Closes the electronics bay of a machine's control cabinet against dust and splashes, IP54. Datum: middle of the bay's front.

- Opening 540 × 240 mm, in a front 600 mm wide and 300 mm high.
- Around it runs a foam gasket, 25 mm wide and 3 mm thick, to be squeezed to 2 mm.
- M5 nuts in the frame: at y = ±94 and ±282 with z = ±133, and at y = ±282 with z = 0.
- Another cover starts right below, so stay within the 300 mm.
- Metal covers on live equipment need an earth lead: M4, near (−60, −80).
- Opened by an electrician a few times a year. 40 needed yearly.

A gasket seals only where it is pressed, so the cover's stiffness between screws decides. The ten screws are at most 188 mm apart, and soft foam squeezed by 1 mm pushes back little. Flat 2 mm DC01 will do without folded edges; the seal is still to be proved in a splash test.

The sheet measures 596 × 300 mm with 5 mm corners. It covers the whole gasket and stays 2 mm inside the cabinet's sides, so no sharp edge stands out. Folded edges would need room that the cover below takes.

Nuts in a welded frame can scatter by 1 mm. The usual 5.5 mm hole gives an M5 screw only 0.25 mm either way, and the cover might not go on. So the ten screw holes are 7 mm, which gives 1 mm either way, with a 15 mm washer under each head. One 4.5 mm hole takes the earth screw with its lug inside.

It is laser cut and powder coated. On the inside a circle of 12 mm round the earth hole is masked, since the coating would insulate the lug from the cover. Screws serve better than hinges and a lock here, since it is seldom opened.

The part in FreeCAD (millimetres):

```python
"""Cabinet cover, lying on its inner face: the brief's y runs along X, to the right as seen from outside, and its z along Y."""

import FreeCAD as App
import Part
from FreeCAD import Vector

CLEAR = {3: 3.4, 4: 4.5, 5: 5.5, 6: 6.6, 8: 9, 10: 11}  # ISO 273, medium
SHEET = 2
CABINET_W = 600
CABINET_H = 880
DRIVE_BAY_H = 580  # motor and reducer lie below the partition, behind louvres; the controls lie above it, sealed to IP54
CONTROL_BAY_H = CABINET_H - DRIVE_BAY_H
CABINET_DOOR_SCREWS = [(y, z) for y in (-282, -94, 94, 282) for z in (-133, 133)] + [(-282, 0), (282, 0)]
COVER_HOLE = 7  # lets an M5 screw follow its nut 1 mm either way; a 15 mm washer goes under each head
COVER_EARTH = (-60, -80)


def holes(points, d):
    """Round holes."""
    return [Part.makeCylinder(d / 2, SHEET + 2, Vector(x, y, -1)) for x, y in points]


width = CABINET_W - 2 * SHEET
cover = Part.makeBox(width, CONTROL_BAY_H, SHEET, Vector(-width / 2, -CONTROL_BAY_H / 2, 0))
cover = cover.makeFillet(5, [e for e in cover.Edges if e.BoundBox.ZLength > SHEET / 2])
cover = cover.cut(holes(CABINET_DOOR_SCREWS, COVER_HOLE) + holes([COVER_EARTH], CLEAR[4]))

result = cover
Part.show(result)
```
